Your part joins a syringe's push rod to the moving bar that drives it. There are three in a unit, so 60 a year.

Datum is the bar's steel-faced top, on the rod's axis. An M3 screw comes up through the bar in an oversize hole, so the joint can be shifted 0.5 mm any way before it is tightened. The hole in the steel facing is 4.5 mm. The rod is 4.4 mm in diameter and ends in a 3 mm pin, 9 mm long. The shoulder above the pin must stand 21 mm over the bar. The next rods are 25 mm away on both sides, and a screwdriver can reach in from the front.

The rod pushes down with up to 370 N and pulls up with about 30 N when the syringe is filled. Splashes of quench reach this place.

Push and pull take different paths here. The push goes through the rod's shoulder onto the top of the foot. The socket is 3.1 mm wide and 9.5 mm deep, so the pin never reaches its floor. The shoulder bears on about 6 mm², which gives 370 / 6.3 = 59 MPa. The pull of 30 N is left to an M3 set screw from the front, 18.2 mm up.

I turn the piece from stainless 303, which machines well and stands splashes. An 11 mm flange, 2.5 mm thick, spreads the load round the hole in the facing. Below, an M3 thread 7 mm deep takes the clamping screw.

The top collar is 9 mm in diameter, and between collar and flange the body is necked to 7.6 mm. Beside the socket the neck keeps 38 mm², so it carries 10 MPa.

The model, in CadQuery:

```python
"""Rod foot."""

import cadquery as cq

PITCH = 0.5  # M3
ROD_FOOT_L = 21
ROD_SOCKET = 9
ROD_COLLAR_D = 9
ROD_SET_Z = 18.2
ROD_PIN_D = 3
ROD_FOOT_PROFILE = [
    (0, 0),
    (5, 0),
    (5.5, 0.5),
    (5.5, 2),
    (5, 2.5),
    (3.8, 2.5),
    (3.8, 15.5),
    (ROD_COLLAR_D / 2, 15.5),
    (ROD_COLLAR_D / 2, ROD_FOOT_L - 0.3),
    (ROD_COLLAR_D / 2 - 0.3, ROD_FOOT_L),
    (0, ROD_FOOT_L),
]


def tapped(m, depth):
    """A blind tapped hole from the origin up."""
    d = m - PITCH
    end = depth + 3 * PITCH
    return (
        cq.Workplane("XZ")
        .polyline([
            (0, 0),
            (m / 2, 0),
            (m / 2, depth),
            (d / 2, depth),
            (d / 2, end),
            (0, end + 0.3 * d),  # the drill's point
        ])
        .close()
        .revolve(360, (0, 0, 0), (0, 1, 0))
    )


piece = (
    cq.Workplane("XZ")
    .polyline(ROD_FOOT_PROFILE)
    .close()
    .revolve(360, (0, 0, 0), (0, 1, 0))
)

socket = (
    cq.Workplane("XY", origin=(0, 0, ROD_FOOT_L))
    .circle((ROD_PIN_D + 0.1) / 2)
    .extrude(-(ROD_SOCKET + 0.5))
)
set_screw = (
    tapped(3, 4.2)
    .rotate((0, 0, 0), (1, 0, 0), 90)
    .translate((0, ROD_COLLAR_D / 2, ROD_SET_Z))
)

result = piece.cut(tapped(3, 7)).cut(socket).cut(set_screw)
```
